- Top cover of a camera drone's fuselage; it also seats the battery.
- Datum: centre of the arms' plane, x left, y aft, z up.
- Lower shell: meets it at z = 0, 84 mm wide, y = -139.5 to 114, with locating tabs at (±39.6, ±18).
- Arms: 10 mm tubes leave from (0, ±33), 30° from the x axis. Their sockets, 15 wide and 13 high, reach 71 mm along.
- Frame: top at z = 8, screw heads 1.4 higher; M2.5 posts end at z = 28, at (±25, ±71). Its top plate roofs the boards under the strap slots.
- Battery: 43 x 100 mm, 460 g, as low as possible, on a 1 mm pad. Two straps, 15 x 1.2, pass beneath it at y = ±36.
- Power socket: at (0, 72), top z = 32.5; its plug is 15.5 x 8.4.
- The main boards lie below, ahead of y = 42. A status lamp looks out of the nose through a 7.5 x 12 lens.
- Propellers sweep beyond x = ±48 above z = 23.
- Sun, drizzle, landings at 5 g; 3,000 a year.

The cover needs a deep, weatherproof form with thin walls, so I mould it in ASA, 1.6 mm thick. ASA keeps its strength in sunlight.

The deck lies at z = 35, which leaves 0.9 mm over the power socket. The battery sinks into a well 21 mm deep. It is 44.8 x 101.8 mm at the top and drafted 1°, so about 0.5 mm a side is left at the floor. Six feet under the floor stand on the frame. A 5 g landing brings 0.46 x 49 = 23 N, under 4 N a foot, and the thin floor is spared. The feet also keep 4.4 mm free for the straps, and 3 mm where these cross the frame's screw heads.

Rain in the well leaves by a 10 x 3 mm slot at y = 47.5, behind the main boards. What comes in by the strap slots falls on the frame's top plate, which roofs the boards there. Four sunk seats at the posts hide the screw heads below the deck.

Fairings reach 79 mm along the arms and cover the sockets; they stay low, well under the propellers. The lamp's opening faces forward and needs a slide in the mould.

The model, in build123d:

```python
"""Upper shell."""

import functools
import math
from build123d import *

ARM_ROOT = 33
ARM_SWEEP = 30
CORNERS = [(-1, -1), (-1, 1), (1, 1), (1, -1)]
TUBE_D = 10
WALL = 1.6
EDGE_R = 3
DECK = 35
BEAM = 42
NOSE, BROW, SHOULDER, HIP, TAIL = (8, -139.5, 0), (27.5, -126.5, 0), (BEAM, -81, 0), (BEAM, 95, 0), (28, 114, 0)
DECK_FRONT, DECK_REAR, TEMPLE, CROWN = (32.5, -80, DECK), (32.5, 86, DECK), (21.5, -128.5, 16), (21, -99, DECK)
TOP_LINE = [NOSE[1:], (-137.5, 17), (-131, 23), (-97, DECK), (100, DECK), TAIL[1:]]
FAIRING_TIP, FAIRING_H, FAIRING_FLARE, FAIRING_RISE, FAIRING_LOFT = 79, 8.5, 0.04, 0.055, 11.5
FAIRING_LEVELS = [(0, 8.5, BEAM - 0.5, 0, 2, (22, 6)), (FAIRING_LOFT, 3, BEAM - 4.5, 0.7, 0.5, (8, 3))]  # height, half width, side of the hull, set-back, corner, blend radii
TUBE_CLEAR = 1
LAMP_Z = 9.5
LAMP_W = 7.5
LAMP_H = 12
SCREW_WELL_D = 5
M25_CLEAR = 2.9
BATTERY_W = 43
BATTERY_L = 100
WELL_FLOOR = 14
WELL_PLAY = 0.9
WELL_FEET = [(side * 18.5, y) for side in (-1, 1) for y in (-18, 0, 18)]
DRAIN_Y, DRAIN_SIZE = 47.5, (10, 3)  # the well drains behind the boards
STRAP_Y = 36
STRAP_W = 15
STRAP_T = 1.2
STRAP_SLOT_X = 28
POWER_SOCKET_Y = 72
XT60_BODY = (16, 8.4, 14.5)
SOCKET_H = 6.5
UPPER_PLATE_T = 1.5
DECK_SPACER = 20
DECK_SCREWS = [(side * 25, end * 71) for side, end in CORNERS]
FRAME_TOP = SOCKET_H + UPPER_PLATE_T
DECK_SEAT = FRAME_TOP + DECK_SPACER + WALL
ARMS = [Location((0, end * ARM_ROOT, 0), (0, 0, 90 - side * (90 - end * ARM_SWEEP))) for side, end in CORNERS]


def facet(corners, within):
    """The plane through three corners, facing away from a point within."""
    a, b, c = map(Vector, corners)
    normal = (b - a).cross(c - a).normalized()
    return Plane(a, z_dir=normal if normal.dot(a - Vector(within)) > 0 else -normal)


def facets(sides, profiles, within=(0, 0, -4)):
    """A left and a right facet for each three corners, and one across for each stretch of the profiles."""
    pairs = [facet([(side * x, y, z) for x, y, z in corners], within) for corners in sides for side in (1, -1)]
    return pairs + [facet([(0, *a), (1, *a), (0, *b)], within) for line in profiles for a, b in zip(line, line[1:])]


UPPER_FACETS = facets([(SHOULDER, HIP, DECK_FRONT), (SHOULDER, BROW, DECK_FRONT), (BROW, NOSE, TEMPLE), (DECK_FRONT, TEMPLE, CROWN), (HIP, TAIL, DECK_REAR)], [TOP_LINE, [(0, -8), (1, -8)]])
NOSE_WAY = (Vector(0, *TOP_LINE[1]) - Vector(0, *TOP_LINE[0])).normalized()
LAMP_PLANE = Plane(Vector(0, *TOP_LINE[0]) + NOSE_WAY * LAMP_Z, x_dir=(1, 0, 0), z_dir=NOSE_WAY.rotate(Axis.X, 90))


def faceted(planes, inset=0.0, radius=0.0):
    """The block that the facets leave, set in by inset, with its edges rounded."""
    with BuildPart() as block:
        Box(400, 400, 300)
        for plane in planes:
            split(bisect_by=plane.offset(-inset - radius), keep=Keep.BOTTOM)
        if radius:
            offset(amount=radius, kind=Kind.ARC)
    return block.part


def fairing_outline(height, half, side, back, corner, blends, inset):
    """The plan of the rear left arm's fairing at one height, blended into the side of the hull."""
    half, side, tip = half - 1.1 * inset, side - 1.05 * inset, FAIRING_TIP - back - inset
    cos, sin = math.cos(math.radians(ARM_SWEEP)), math.sin(math.radians(ARM_SWEEP))
    spot = lambda along, aside: (along * cos - aside * sin, ARM_ROOT + along * sin + aside * cos)
    flanks = []
    for way, radius in zip((-1, 1), blends):
        along = (side + way * sin * (half + tip * FAIRING_FLARE)) / (cos + way * FAIRING_FLARE * sin)
        root = spot(along, way * (half + (tip - along) * FAIRING_FLARE))
        end = root[1] + way * (radius + inset + 0.5) * math.tan(math.radians(45 + way * ARM_SWEEP / 2))
        flanks.append([(side - 5, end), (side, end), root, spot(tip - 2 * corner, way * (half + 2 * corner * FAIRING_FLARE)), spot(tip, way * (half - corner))])
    with BuildSketch(Plane.XY.offset(height)) as outline:
        Polygon(*flanks[0], *reversed(flanks[1]), align=None)
        for flank, radius in zip(flanks, blends):
            fillet(outline.vertices().sort_by_distance((*flank[2], 0))[0], radius + inset)
    return outline.sketch


@functools.cache
def fairings(inset):
    """The upper halves of the four fairings through which the arms leave the hull."""
    with BuildPart() as horns:
        loft([fairing_outline(*level, inset) for level in FAIRING_LEVELS], ruled=True)
        top = Plane(ARMS[2] * Pos(FAIRING_TIP, 0, FAIRING_H - inset) * Rot(0, math.degrees(math.atan(FAIRING_RISE)), 0))
        split(bisect_by=top, keep=Keep.BOTTOM)
        mirror(about=Plane.XZ)
        mirror(about=Plane.YZ)
    return horns.part


@functools.cache
def tube_ways():
    with BuildPart() as ways:
        with BuildSketch(*[Plane(arm * Pos(FAIRING_TIP - 5, 0) * Rot(0, 90, 0)) for arm in ARMS]):
            Circle((TUBE_D + TUBE_CLEAR) / 2)
        extrude(amount=80)
    return ways.part


@functools.cache
def upper_body(inset):
    """The solid form of the upper shell, set in by inset: its skin at 0, its room at WALL."""
    with BuildPart() as body:
        add(faceted(UPPER_FACETS, inset, EDGE_R - inset))
        split(bisect_by=Plane.XY)
        add(fairings(inset))
        with BuildSketch(Plane.XY.offset(DECK)):
            RectangleRounded(BATTERY_W + 2 * (WELL_PLAY + inset), BATTERY_L + 2 * (WELL_PLAY + inset), 2 + inset)
        extrude(amount=WELL_FLOOR - inset - DECK, taper=1, mode=Mode.SUBTRACT)
        with BuildSketch(Plane.XY.offset(DECK)):
            with Locations(*DECK_SCREWS):
                Circle(SCREW_WELL_D / 2 + 0.1 + inset)
        extrude(amount=DECK_SEAT - inset - DECK, taper=1.5, mode=Mode.SUBTRACT)
    return body.part


@functools.cache
def lamp_opening():
    with BuildPart() as opening:
        with BuildSketch(LAMP_PLANE.offset(0.5)):
            RectangleRounded(LAMP_W + 0.8, LAMP_H + 0.8, 1.6)
        extrude(amount=-WALL - 0.5, taper=8)
    return opening.part


@functools.cache
def make_upper_shell():
    with BuildPart() as shell:
        add(upper_body(0))
        add(upper_body(WALL), mode=Mode.SUBTRACT)
        add(tube_ways(), mode=Mode.SUBTRACT)
        add(lamp_opening(), mode=Mode.SUBTRACT)
        with BuildSketch(Plane.XY.offset(WELL_FLOOR - WALL)):  # feet that set the battery's weight on the frame
            with Locations(*WELL_FEET):
                SlotOverall(8, 1.3)
        extrude(amount=FRAME_TOP - WELL_FLOOR + WALL, taper=1)
        with BuildSketch(Plane.XY.offset(DECK)):  # strap slots, and the opening for the battery's plug
            with Locations(*[(side * STRAP_SLOT_X, end * STRAP_Y) for side, end in CORNERS]):
                RectangleRounded(STRAP_T + 1.2, STRAP_W + 2, 0.6)
            with Locations((0, POWER_SOCKET_Y)):
                RectangleRounded(XT60_BODY[0] + 1.4, XT60_BODY[1] + 1.8, 1.5)
        extrude(amount=-WALL - 0.2, mode=Mode.SUBTRACT)
        with BuildSketch(Plane.XY.offset(WELL_FLOOR)):
            with Locations((0, DRAIN_Y)):
                SlotOverall(*DRAIN_SIZE)
        extrude(amount=-WALL, mode=Mode.SUBTRACT)
        with Locations(*[(x, y, DECK_SEAT) for x, y in DECK_SCREWS]):
            Hole(M25_CLEAR / 2, WALL)
    return shell.part


result = make_upper_shell()
```
